A drone's satellite receiver stands on a thin mast beside one of its arms. Design the part that carries the mast.

1. It fixes to a level aluminium sleeve, 45 mm in diameter. Screw heads leave 15 mm free along the sleeve; until those screws are set, its outer end is open and the part can be slid on.
2. The mast is upright, a tube 8 mm outside and 6 inside. Its axis is 60 mm from the sleeve's axis, and its foot is 8 mm above it.
3. A 2 mm lead comes out of the sleeve's side, level with its axis and facing the mast. It must reach the inside of the mast without lying in the open.
4. Mast and receiver weigh about 60 g, most of it 260 mm above the sleeve's axis, and shake with the rotors.
5. The mast's heading is set at assembly. Rain and sun.
6. One per aircraft, 100 a year.

The hidden lead decides the process. It has to run out level and then turn upward, and no drill follows that corner. Printed in PA12, the arm has a 3.6 mm duct with a bend of 6.5 mm radius, which a 2 mm lead can be pushed through.

A split ring grips the sleeve. It is 12 mm wide, to fit between the screw heads, with a 2.4 mm wall and a 2 mm slit. One tapping screw closes it: clear through the upper ear, and with 6 mm of screw in the lower, so no nut or insert is needed. While it is loose the ring slides and turns. With 0.1 mm of play all round it cannot pass the screw heads, so it goes on over the sleeve's end before those screws are set.

The arm is 12 mm square, thick enough to keep about 4 mm of nylon round the duct. It ends in a 15 mm boss that holds the mast's foot 14 mm deep in an 8.3 mm bore, to be glued once the receiver's heading is right.

CAD program (CadQuery, mm):

```python
"""Mast clamp."""

import cadquery as cq

PILOT = 2.3  # pilot hole of a 2.9 tapping screw in nylon
EAR_TOP, EAR_H = 6, 14  # the ears of a printed clamp: the lower takes 6 mm of thread
SLEEVE_D = 45
SLIT = 2
OUTRIGGER = 60
MAST_D = 8
MAST_Z = (8, 246)


def pinch_hole(at):
    """Clear through a printed clamp's upper ear, and a pilot through the lower."""
    ear = cq.Workplane("XY", origin=at)
    clear = ear.circle(3.2 / 2).extrude(-EAR_TOP)
    pilot = ear.circle(PILOT / 2).extrude(-EAR_H, combine=False)
    return clear.union(pilot)


def duct(length, rise, radius=6.5):
    path = (
        cq.Workplane("YZ")
        .lineTo(length - radius, 0)
        .tangentArcPoint((length, radius), relative=False)
        .lineTo(length, rise)
    )
    return cq.Workplane("ZX").circle(1.8).sweep(path)


d = SLEEVE_D
boss = (-6, 22)
seat = MAST_Z[0]

clamp = (
    cq.Workplane("YZ")
    .circle(d / 2 + 2.5)
    .extrude(6, both=True)
    .moveTo(OUTRIGGER / 2, 0)
    .rect(OUTRIGGER, 12)
    .extrude(6, both=True)
    .moveTo(-d / 2 - 5, EAR_TOP - EAR_H / 2)
    .rect(11, EAR_H)
    .extrude(6, both=True)
    .moveTo(0, 0)
    .circle(d / 2 + 0.1)
    .cutThruAll()
    .moveTo(-d / 2 - 5, 0)
    .rect(14, SLIT)
    .cutThruAll()
)
clamp = clamp.union(
    cq.Workplane("XY", origin=(0, OUTRIGGER, boss[0])).circle(15 / 2).extrude(boss[1] - boss[0])
)
clamp = clamp.cut(
    cq.Workplane("XY", origin=(0, OUTRIGGER, seat)).circle((MAST_D + 0.3) / 2).extrude(30)
)
clamp = clamp.cut(duct(OUTRIGGER, 9))
clamp = clamp.cut(pinch_hole((0, -d / 2 - 6.5, EAR_TOP)))

result = clamp
```
